- 7,200 a year, six to each robot pedestal.
- Job: brace a round column against the plates below and above it, so that the overturning moment spreads out to the floor anchors.
- Datum: the column's axis and the floor. The column's outside is at radius 254 mm.
- Floor plate: top face at 30 mm, radius 620. Its anchors stand at radius 560, 30° to either side of each rib.
- Top plate: underside at 450 mm, radius 450. Screw ends come 3 mm through it at radius 400, the nearest 52 mm from the rib's middle plane.
- Weld seams run round the column at both plates.
- Load: 45 kN up or down, acting through the top plate at radius 400.
- Indoors, painted over after assembly.

A flat plate on edge is stiff in the one direction that matters and needs only cutting. I use 20 mm S235, laser cut and welded along the column and both plates.

The rib fills the full 420 mm between the plates. Its foot runs out to radius 575, just past the anchor circle, so the floor plate is backed as far as the anchors. The outer edge then slopes inward to the top plate, which the rib meets out to radius 330. The foot ends in a 25 mm high toe rather than a sharp point.

Both inner corners are cut off by 20 mm to clear the column's seams. That leaves 380 mm against the column. The load's lever is 400 − 254 = 146 mm, so the stress is 45,000 × 146 / (20 × 380² / 6) = 13.6 MPa.

The rib's half thickness of 10 mm leaves the nearest M20 screw end 32 mm clear.

CAD program (CadQuery, mm):

```python
"""Pedestal rib, drawn lying flat: x is the distance from the column's axis, y the height above the floor, and z runs through the thickness."""

import cadquery as cq

PEDESTAL_H = 480
PLATE_T = 30
COLUMN = (508, 12.5)
RIB_T = 20

RIB_OUTLINE = [
    (COLUMN[0] / 2, PLATE_T),
    (575, PLATE_T),
    (575, PLATE_T + 25),
    (420, PEDESTAL_H - PLATE_T - 25),
    (330, PEDESTAL_H - PLATE_T),
    (COLUMN[0] / 2, PEDESTAL_H - PLATE_T),
]


def make_pedestal_rib():
    return (
        cq.Workplane("XY")
        .polyline(RIB_OUTLINE)
        .close()
        .extrude(RIB_T)
        .edges(cq.selectors.NearestToPointSelector((*RIB_OUTLINE[3], RIB_T / 2)))
        .fillet(30)
        .edges("|Z and <X")
        .chamfer(20)
    )


result = make_pedestal_rib()
```
